- Encloses one end of a drone's hull, over a power board and four speed controllers. The aircraft's two ends are alike.
- Datum: hull centre on the floor's top; y toward this end, z up.
- Floor: M3 nuts at (±87.5, 156) and (±79, 244).
- Middle cover: 2 mm sheet ending at y 135; outside 186 mm wide at the floor, 97 mm high, R30 shoulders, sides leaning in 2°. The joint must be flush and shed water.
- Contents: board 150 mm wide, y 137 to 187; controllers out to x ±69 and y 256, 14 mm high, with leads looping to z 31. At one end a shelf also reaches in, to x ±76, y 184 and z 42; a computer on it reaches x ±48, y 182 and z 64, and its lead y 200 and z 55. This lead comes up through a grommet in the floor at (0, 265), 16 mm across and 2 mm high.
- Four 5 mm motor leads leave toward +y at x ±18 and ±54, z 7.
- Beams pass at x ±98 where y is 270.
- The controllers shed heat and need moving air.
- Sun, showers, handling; 200 a year.

Both ends take the same piece turned round, so one mould makes all 200 a year. ASA holds up in sunlight. The wall is about 1.6 mm, with 0.7° of draft on the ends and inner corners of R0.8.

The mould opens vertically, and every opening runs out through the lower edge, so the tool needs no slides. At the far end a notch 130 mm wide and 11.4 mm high passes the motor leads, whose tops lie at 9.5 mm, and lets air through. Five gills in each side, 7 mm wide and 16 mm high, add to the flow.

At the open end a 6 mm lip reaches under the neighbouring sheet, by 5.7 mm at the floor and 4.5 mm at the roof. The end's draft widens the seam from 0.3 mm at the floor to 1.5 mm at the roof; water that falls in lands on the lip and runs down the sides. Nothing seals the 0.3 mm between lip and sheet, so driven rain can still creep in there; weatherproof tape over the seam keeps it out. The roof starts flush at 97 mm and falls to about 37 mm at y 270, since the contents there are low.

The screws sit in niches in the side walls, on 2 mm feet. That keeps them within the outline, yet open to a driver from above.

The model, in build123d:

```python
"""Nose cover. Covers a power board and four speed controllers.
Heights count from the middle of the beams; the floor's top lies at z -21."""

import math
from build123d import *

def tan(degrees):
    return math.tan(math.radians(degrees))


M3_CLEAR = 3.4
SKIN = 1.6  # wall of the covers
DRAFT = 0.7
COVE, CORNER_R = SKIN / 2, 1.5 * SKIN  # inside and outside, where the walls of a moulded cover meet
BEAM_H = 40
RIVET_NUT_HEAD = 1
FLOOR = -BEAM_H / 2 - RIVET_NUT_HEAD
HULL = [(135, 93, 76, 30), (143, 93, 76, 30), (175, 92, 68, 31), (208, 89, 55, 30), (240, 85, 38, 27), (270, 79, 16, 20)]  # y, half width, top, shoulder radius
HULL_LEAN, SEAM, HULL_LIP = 2, 0.3, 6
HOOD_T = 2
FLUTE_W, COVER_FOOT, GILLS = 7.6, 2, range(176, 230, 12)
NOSE_BOLTS = [(x * a, y) for a, y in ((87.5, 156), (79, 244)) for x in (-1, 1)]
FINGER_GAP = 11.4  # no opening lets a 12 mm finger in
UP = (Align.CENTER, Align.CENTER, Align.MIN)
CUT = Mode.SUBTRACT
Y = Vector(0, 1, 0)
Z = Vector(0, 0, 1)


def facing(origin, way):
    """A place whose z axis points that way."""
    return Location(Plane(origin=origin, z_dir=way))


def peg(start, way, d, length, mode=Mode.ADD):
    """A round boss, or a hole, from start."""
    with Locations(facing(start, way)):
        Cylinder(d / 2, length, align=UP, mode=mode)


def polygon(points, plane=Plane.XZ, radius=0):
    with BuildSketch(plane) as face:
        Polygon(*points, align=None)
        if radius:
            fillet(face.vertices(), radius)
    return face.sketch


def arch(y, half, high, radius, inset=0.0, foot=FLOOR, way=1):
    """A section of the hull at y, standing on foot (way 1) or hanging from it (-1); inset gives the room inside."""
    base, crown = half - inset, half - inset - high * tan(HULL_LEAN)
    low, top = foot - way * bool(inset), foot + way * (high - inset)
    with BuildSketch(Plane.XZ.offset(-y)) as section:
        Polygon((-base, low), (base, low), (crown, top), (-crown, top), align=None)
        fillet(section.vertices().group_by(Axis.Y)[-1 if way > 0 else 0], radius - inset)
    return section.sketch


def hull_section(row, y=None, inset=0.0):
    return arch(row[0] if y is None else y, row[1], row[2] - FLOOR, row[3], inset)


def between(start, end):
    """The side view of a stretch of hull whose ends lean together for draft."""
    high = 2 * HULL[0][2]
    return polygon([(start, FLOOR), (end, FLOOR), (end - high * tan(DRAFT), FLOOR + high), (start + high * tan(DRAFT), FLOOR + high)], Plane.YZ)


def flutes(spots, grow, foot):
    """Niches in the side walls, each down to the foot that a screw holds"""
    with BuildPart() as solid:
        with BuildSketch(Plane.XY.offset(foot)), Locations(*[(x + math.copysign(10, x), y) for x, y in spots]):
            SlotCenterToCenter(20, FLUTE_W + 2 * grow)
        extrude(amount=HULL[0][2] - foot + 1, taper=-DRAFT)
        fillet(solid.edges().group_by(Axis.Z)[0], COVE)
    return solid.part


def off_floor(edges):
    return edges.filter_by(lambda edge: edge.center().Z > FLOOR + 1)


def notch(x, y, wide, long, high, radius):
    """The core's steel that leaves an opening in a cover's lower edge."""
    with BuildPart() as solid:
        with BuildSketch(Plane((x, y, FLOOR))):
            Rectangle(wide, long)
        extrude(amount=high, taper=3)
        fillet(solid.faces().sort_by(Axis.Z)[-1].edges().filter_by(Axis.X if abs(x) > 0 else Axis.Y), radius)
    return solid.part


ACROSS = 2 * HULL[0][1]


def nose_outside():
    first, last = HULL[0][0] + SEAM, HULL[-1][0]
    with BuildPart() as lip:  # under the middle cover
        extrude(hull_section(HULL[0], first, HOOD_T + SEAM), 2 * HULL_LIP, both=True)
        extrude(between(first - HULL_LIP, first + 4), ACROSS, both=True, mode=Mode.INTERSECT)
    with BuildPart() as solid:
        extrude(hull_section(HULL[0], first - 1), HULL[1][0] - first + 1, Y)
        loft([hull_section(row) for row in HULL[1:]])
        extrude(between(first, last - SEAM), ACROSS, both=True, mode=Mode.INTERSECT)
        fillet(off_floor(solid.faces().sort_by(Axis.Y)[-1].edges()), CORNER_R)
        add(lip.part)
        fillet(off_floor(solid.edges(Select.NEW)), COVE)
        add(flutes(NOSE_BOLTS, 0, FLOOR + COVER_FOOT), mode=CUT)
        fillet(solid.edges(Select.NEW), CORNER_R)
        for spot in NOSE_BOLTS:
            peg((*spot, FLOOR), Z, M3_CLEAR, COVER_FOOT, CUT)
    return solid.part


def nose_room():
    first, last = HULL[0][0] + SEAM, HULL[-1][0]
    with BuildPart() as throat:
        extrude(hull_section(HULL[0], first, HOOD_T + SEAM + SKIN), 3 * HULL_LIP, both=True)
        extrude(between(first - 2 * HULL_LIP, first + 2 * HULL_LIP), ACROSS, both=True, mode=Mode.INTERSECT)
    with BuildPart() as solid:
        extrude(hull_section(HULL[0], first, SKIN), HULL[1][0] - first, Y)
        loft([hull_section(row, inset=SKIN + 0.3 * (k > 0)) for k, row in enumerate(HULL[1:])])
        extrude(between(first + SKIN, last - SEAM - SKIN), ACROSS, both=True, mode=Mode.INTERSECT)
        for end in (0, -1):
            fillet(off_floor(solid.faces().sort_by(Axis.Y)[end].edges()), COVE)
        add(flutes(NOSE_BOLTS, SKIN, FLOOR - 2), mode=CUT)
        fillet(off_floor(solid.edges(Select.NEW)), COVE)
        add(throat.part)
        add(notch(0, last, 130, 20, FINGER_GAP, 4))  # air and motor leads
        for y in GILLS:
            for side in (-1, 1):
                add(notch(side * (HULL[0][1] - 5), y, 20, 7, 16, 2))
    return solid.part


with BuildPart() as piece:
    add(nose_outside())
    add(nose_room(), mode=CUT)

result = piece.part
```
